A flap closes the plate hatch of a light-tight reader, turning on a 3 mm rod whose axis lies 6 mm in front of the frame, between hinge blocks 260.6 mm apart. Measured from that axis and the blocks' midpoint (left positive), the hatch spans -95 to 65 mm and 2.5 to 31.5 mm up, with a 5 mm foam border that pushes back with 4 N when squeezed to 3 mm against stops of that height; three torsion springs, 6.1 mm thick and 21 mm long, sit on the axis at -113.25, 86 and 113.25 mm, give 93 N mm in all when shut, and press on the flap's front with legs that reach 9.3 mm up. A plate carrier pushes the flap down from 9 mm above the axis and passes over it 4.1 mm above the axis; the case leaves 37.3 mm above the axis, and 600 flaps are needed yearly.

Blade and hinge knuckle have one section over the whole 260 mm, so the door is an aluminium 6063 extrusion with the rod's 3.3 mm bore in it, sawn to length, notched and powder-coated.

The blade is 3 mm thick and its back is tangent to the 6 mm knuckle. Shut, that back is 3 mm from the frame, as the foam needs. Lowered level, nothing stands more than 3 mm above the axis, so the carrier can hold it down and pass at 4.1 mm. The blade rises 36.5 mm, to the foam's upper edge.

The foam pushes at 17 mm above the axis: 4 x 17 = 68 N mm, against 93 from the springs.

Three notches 22.5 mm wide make room for the coils. All lie beyond the foam, which ends at -100 and 70 mm, so they let no light in. They stop 7.2 mm above the axis; a taller notch would leave the 9.3 mm legs little blade to press on.

CAD program (build123d, mm):

```python
"""Plate door. An extrusion along z: the blade's back is tangent to the knuckle, and the carrier slides over it.

The origin is on the rod's axis, midway between the hinge blocks; x points to the frame, y up and z to the right, so left is -z.
HINGE_Z and DOOR_TOP are heights above the bench.
"""

from build123d import *

HINGE_Z = 96.5
DOOR_HALF = 130
DOOR_TOP = 133
KNUCKLE = 3
NOTCH = 22.5
NOTCH_TOP = 7.2
NOTCHES = (113.25, -113.25, 86)
CUT = Mode.SUBTRACT


def block(x0, x1, y0, y1, z0, z1, mode=Mode.ADD):
    with Locations((x0, y0, z0)):
        Box(x1 - x0, y1 - y0, z1 - z0, align=Align.MIN, mode=mode)


with BuildPart() as door:
    with BuildSketch() as section:
        Circle(KNUCKLE)
        Rectangle(KNUCKLE, DOOR_TOP - HINGE_Z, align=Align.MIN)
        fillet(section.vertices().group_by(Axis.Y)[-1] + section.vertices().sort_by_distance((0, KNUCKLE))[:1], 1)
        Circle(1.65, mode=CUT)
    extrude(amount=DOOR_HALF, both=True)
    for y in NOTCHES:  # room for the springs
        block(-5, 5, -5, NOTCH_TOP, -y - NOTCH / 2, -y + NOTCH / 2, CUT)

result = door.part
```
